Inside each axle of a rover a bevel ring gear must drive both half shafts together, with no differential. This piece joins the three.

Measure along the axle from its middle. Bearings 10 x 15 x 4 sit from 13 to 17 mm on both sides. The ring gear has an 11 mm bore and its flat back at 8 mm on one side; three M2 threads open there on a 7.7 mm radius. The half shafts end in 3.95 mm squares, 6 mm long with pointed tips, which stop 11.2 mm from the middle and are pushed in blind through the axle tubes. The housing leaves a radius of 14.6 mm out to 9.5 mm, narrowing to 10.5 at 13.

If a wheel wedges, one half shaft takes the whole 1.85 N m. Quantity: ten a year.

Everything here shares one axis, so the spool is turned from C45 bar, and bearing seats and gear register run true to each other.

Its ends are 10 mm for the bearings. Between them the body is 10.98 mm, which centres the ring gear and leaves a 0.49 mm shoulder for each inner ring. A flange, 19.6 mm across and 2.5 mm thick, backs the gear at 8 mm. Three M2 screws go through it into the gear; at 1.85 N m they share 240 N, or 80 N each.

The half shafts drive through 4 mm square sockets, 6 mm deep, broached at both ends. A 4.1 mm hole runs right through first, so that the broach has little to cut and its chips have somewhere to go. Since the shafts arrive blind, each socket opens in an 8 mm countersink to guide the pointed square in. The rear axle sets this size. There a 6 mm shaft can lie 1.75 mm low in its 9.5 mm tube, so the edge of its 3.4 mm tip comes 3.45 mm from the axis; with a 6 mm countersink it would catch on the end face, 0.45 mm outside. If the shaft's outer end is tipped up too, by the 3.5 mm of play over some 60 mm of tube, the square, which hangs 6 mm ahead of the round part, dips 0.35 mm more, to 3.8 mm. The countersink's 4 mm radius takes that as well, and still leaves 0.7 mm of end face inside the chamfer.

The part in CadQuery (millimetres):

```python
"""Spool."""

from math import radians, tan
import cadquery as cq

M2_CLEAR = 2.2
BREAK = 0.3  # chamfer of turned ends
SPOOL_BEARING = (10, 15, 4)
SQUARE_SOCKET = 4
SQUARE_L = 6
SOCKET_PILOT = 4.1
SOCKET_MOUTH = 8  # catches the tip of a rear half shaft that lies low and tilted in its tube, 3.8 off the axis
SPOOL_SEAT = 13
SPOOL_HALF = SPOOL_SEAT + SPOOL_BEARING[2]
RING_BACK = 8
RING_SCREW_R = 7.7
SPOOL = (-SPOOL_HALF, (SPOOL_BEARING[0], -SPOOL_SEAT), (10.98, -10.5), (19.6, -RING_BACK), (10.98, SPOOL_SEAT), (SPOOL_BEARING[0], SPOOL_HALF))


def turned(steps):
    """A stepped shaft along z, with both ends broken."""
    z, shaft = steps[0], cq.Workplane("XY")
    for d, end in steps[1:]:
        shaft = shaft.union(cq.Workplane("XY", origin=(0, 0, z)).circle(d / 2).extrude(end - z))
        z = end
    return shaft.faces("<Z or >Z").edges().chamfer(BREAK)


def square_socket(start, depth):
    """The cutter of a square socket that opens upwards at start, with a conical mouth."""
    mouth = (
        cq.Workplane("XZ")
        .polyline([(0, start), (SOCKET_MOUTH / 2, start), (0, start - SOCKET_MOUTH / 2 * tan(radians(30)))])
        .close()
        .revolve(360, (0, 0), (0, 1))
    )
    return (
        cq.Workplane("XY", origin=(0, 0, start))
        .rect(SQUARE_SOCKET, SQUARE_SOCKET)
        .extrude(-depth)
        .union(mouth)
    )


socket = square_socket(SPOOL_HALF, SQUARE_L)
screw_holes = (
    cq.Workplane("XY", origin=(0, 0, -RING_BACK))
    .polarArray(RING_SCREW_R, 0, 360, 3)
    .circle(M2_CLEAR / 2)
    .extrude(-2.5)
)

result = (
    turned(SPOOL)
    .faces(">Z")
    .workplane(origin=(0, 0, 0))
    .hole(SOCKET_PILOT)
    .cut(socket)
    .cut(socket.mirror("XY"))
    .cut(screw_holes)
)
```
